Please design the seal between a gauge's glass and its sheet-metal case. It keeps out dust and splashes from -60 to +60 °C, and it also has to hold the glass central.

Take the back of the glass as datum.
- **Glass:** 96 mm across, 3 mm thick, pressed back by a ring on its front edge.
- **Case rim:** its face lies 2.0 mm behind the glass when closed. It is flat and unbroken from 92.6 to 97.4 mm diameter; notches cut it further out.
- **Case neck:** bore 89.5 mm, running back from the rim through a 1.6 mm mouth radius.
- **Closing ring:** its ribs leave 98.4 mm clear around the glass.
- **View:** keep 85.6 mm open.

The ring is closed by hand, so total seal force should stay under 200 N. The dial's face is 6.8 mm behind the glass. Yearly need: 8,000.

Silicone stays flexible down to about -60 °C, and at 40 Shore A it needs little force. Compression moulding gives the whole section in one piece, parted at the skirt's end, away from the sealing faces.

The seal is a round bead of 0.8 mm radius on a 94 mm circle, where the rim is flat and free of notches. From glass to bead tip the rubber is 2.5 mm thick, and the closed gap is 2.0 mm, so it is squeezed 20%. I estimate about 140 N. A flat washer of full width would need more force for the same squeeze.

A skirt 1.1 mm thick surrounds 2 mm of the glass edge and centres it. At 98.2 mm across, it clears the ring's ribs by 0.1 mm a side. Behind, a pilot matching the neck's 89.5 mm bore reaches 2.5 mm past the rim face and locates the gasket. The 87.4 mm bore stays outside the view.

The model, in CadQuery:

```python
"""Window gasket. The glass lies on z = 0; the bead behind it is squeezed onto the flat of the case's rim."""

import cadquery as cq

CASE_T = 0.76
NECK_D = 91
GLASS_D = 96
GASKET_D, GASKET_SKIRT = 98.2, 2  # the skirt holds the glass and clears the ribs
GASKET_BORE, GASKET_PILOT = 87.4, 4.5  # the pilot plugs into the case's neck
GASKET_T = 2.5
BEAD_D = 94
BEAD_R = 0.8

pilot_d, leg_z = NECK_D - 2 * CASE_T, BEAD_R - GASKET_T

bead = (
    cq.Workplane("XZ")
    .moveTo(BEAD_D / 2, leg_z)
    .circle(BEAD_R)
    .revolve(360, (0, 0, 0), (0, 1, 0))
)

gasket = (
    cq.Workplane("XZ")
    .polyline(
        [
            (GASKET_BORE / 2, -GASKET_PILOT),
            (pilot_d / 2, -GASKET_PILOT),
            (pilot_d / 2, leg_z),
            (GASKET_D / 2, leg_z),
            (GASKET_D / 2, GASKET_SKIRT),
            (GLASS_D / 2, GASKET_SKIRT),
            (GLASS_D / 2, 0),
            (GASKET_BORE / 2, 0),
        ]
    )
    .close()
    .revolve(360, (0, 0, 0), (0, 1, 0))
    .union(bead)
)

result = gasket
```
